The power electronics of a warehouse vehicle need a carrier that leads their heat into the cast chassis. Datum: the vehicle's upright middle axis, X forward, with heights from the tops of four chassis posts. These have M4 threads at X -232, Y ±70 and X -312, Y ±104. The circuit board, 120 by 250 mm, is centred at X -263 with its underside 8 mm up. It has eight M3 holes, at 54 mm before and behind its middle and Y ±40 and ±119. A soft thermal pad, 34 by 176 by 5.6 mm, lies under its hot parts. Eleven cable harnesses climb past the board's two ends and must be held there without chafing. An upright frame stands at X -329, batteries start at Y ±160, and a gear turns within 183 mm of the axis. We build 15,000 vehicles a year.

Heat has to spread sideways from the thermal pad to four posts, so I use 3 mm aluminium sheet. 5052-H32 conducts well and bends without cracking. One compound die pierces and blanks it, then both ends are bent up.

The plate runs from X -325 to -201, clear of the frame and the gear. Pressed-in standoffs hold the board 5 mm above it, which squeezes the 5.6 mm pad by 0.6 mm and keeps it in contact. Four 4.5 mm holes take the post screws.

The bent rims stand at Y ±133 and are 26 mm high. They stiffen the plate and hold the harnesses: each has six pairs of 3.4 mm holes, 16 mm apart, for cable ties. The harnesses lie outside the rims, where about 25 mm remain to the batteries. Since cables bear on these edges, the finished plate is tumbled to take off every burr.

CAD program (CadQuery, mm):

```python
"""Heat plate."""

import cadquery as cq

CLEAR = {2: 2.4, 3: 3.4, 4: 4.5, 5: 5.5, 6: 6.6, 8: 9, 16: 16.5}


def pair(x, y):
    return [(x, y), (x, -y)]


POSTS = ((232, 70), (312, 104))
PLATE_X, PLATE_HALF, PLATE_THICK, PLATE_RIM = (-325, -201), 133, 3, 26
TIE_HOLE, TIE_HOLES_X, TIE_HOLES_Z = 3.4, range(-230, -311, -16), 18
POWER_X = -263
POWER_SCREWS = [(x, y) for x in (-54, 54) for y in (-119, -40, 40, 119)]


def trough(width, bottom, radius):
    """A block along the plate from a level up to the rim, with its two long lower edges rounded."""
    return (
        cq.Workplane("XY", origin=(PLATE_X[0], 0, bottom))
        .box(PLATE_X[1] - PLATE_X[0], width, PLATE_RIM - bottom, centered=(False, True, False))
        .edges("|X and <Z")
        .fillet(radius)
    )


STANDOFF_HOLE = 4.2
FRONT_POSTS = [p for at in POSTS for p in pair(*at)]
REAR_POSTS = [(-x, y) for x, y in FRONT_POSTS]
POWER_STANDOFFS = [(POWER_X + x, y) for x, y in POWER_SCREWS]
TIE_HOLES = [(x + s * TIE_HOLES_X.step / 4, TIE_HOLES_Z) for x in TIE_HOLES_X for s in (1, -1)]

# bent sheet, with an inside radius of its thickness
channel = trough(2 * PLATE_HALF + PLATE_THICK, 0, 2 * PLATE_THICK).cut(
    trough(2 * PLATE_HALF - PLATE_THICK, PLATE_THICK, PLATE_THICK)
)

plate = (
    channel
    .cut(cq.Workplane("XY").pushPoints(REAR_POSTS).circle(CLEAR[4] / 2).extrude(PLATE_THICK))
    .cut(cq.Workplane("XY").pushPoints(POWER_STANDOFFS).circle(STANDOFF_HOLE / 2).extrude(PLATE_THICK))
    .cut(cq.Workplane("XZ").pushPoints(TIE_HOLES).circle(TIE_HOLE / 2).extrude(1.5 * PLATE_HALF, both=True))
)

result = plate
```
